Dust and splashes must be kept from a motor's front bearing where the shaft leaves the casing, at 3,000 rpm and without a rubbing seal. The bearing has its own seal on each side. With stations in mm behind the flange face, the shaft is 14.96 mm across, the casing's bore round it is 24 mm from −2 to 4, a circlip's front face lies at 3, and a coupling hub 42 mm across has its rear face at −3.5. A workshop must be able to take the part off to reach the circlip, with the hub and its key already removed; 1,000 a year.

A ring that turns with the shaft and nearly fills the casing's bore keeps coarse dirt and most splashes out without friction. Its outside is 23.5 mm, which leaves a gap of 0.25 mm all round, and it is 6.5 mm long, from the circlip to the hub's rear face. It therefore fills the whole space and stands 1.5 mm out of the bore. Finer dust and some water can still pass the gap, above all at standstill; these are left to the bearing's own seals, so an open bearing will not do here. It carries no load, so aluminium turned from bar will do.

The bore is 15 mm for a light bonded fit on the shaft. Once it is in, no tool can get behind it, so its front face has two M2 holes for a puller, opposite each other at a radius of 9.6 mm, the middle of the 4.25 mm wall. They have 3.5 mm of thread and end 5 mm deep. That leaves 1.5 mm of metal, so no path opens to the bearing. The hub's key must be out of the shaft before the ring is drawn off: its corners stand about 7.7 mm from the axis, and the ring's bore reaches only 7.5 mm.

The part in build123d (millimetres):

```python
"""Collar. z runs rearward from its front face, which lies at station -3.5."""

from build123d import *

EDGE = 0.3
FRONT_BEARING = (15, 35, 11)
FRONT_BEARING_AT = 4
SHAFT_CLIP_T = 1
COLLAR_D = 23.5
PULLER_D, PULLER_CORE, PULLER_THREAD, PULLER_DEPTH = 2, 1.6, 3.5, 5  # two M2 holes, by which the collar is drawn off
HUB_AT = -3.5
UP = (Align.CENTER, Align.CENTER, Align.MIN)
PULLER_HOLES = [(i * (COLLAR_D + FRONT_BEARING[0]) / 4, 0) for i in (1, -1)]


def half_section(points):
    """The sketch that a turned piece is revolved from; points are (diameter, z)."""
    with BuildSketch(Plane.XZ) as section:
        with BuildLine():
            Polyline(*[(d / 2, z) for d, z in points], close=True)
        make_face()
    return section.sketch


def ring_section(outer, bore, length, edge=EDGE):
    """Half section of a plain ring with its four edges broken."""
    return half_section([(bore, edge), (bore + 2 * edge, 0), (outer - 2 * edge, 0), (outer, edge), (outer, length - edge),
                         (outer - 2 * edge, length), (bore + 2 * edge, length), (bore, length - edge)])


with BuildPart() as collar:
    revolve(ring_section(COLLAR_D, FRONT_BEARING[0], FRONT_BEARING_AT - SHAFT_CLIP_T - HUB_AT), Axis.Z)
    with Locations(*PULLER_HOLES):
        Cylinder(PULLER_D / 2, PULLER_THREAD, align=UP, mode=Mode.SUBTRACT)  # M2
        Cylinder(PULLER_CORE / 2, PULLER_DEPTH, align=UP, mode=Mode.SUBTRACT)

result = collar.part
```
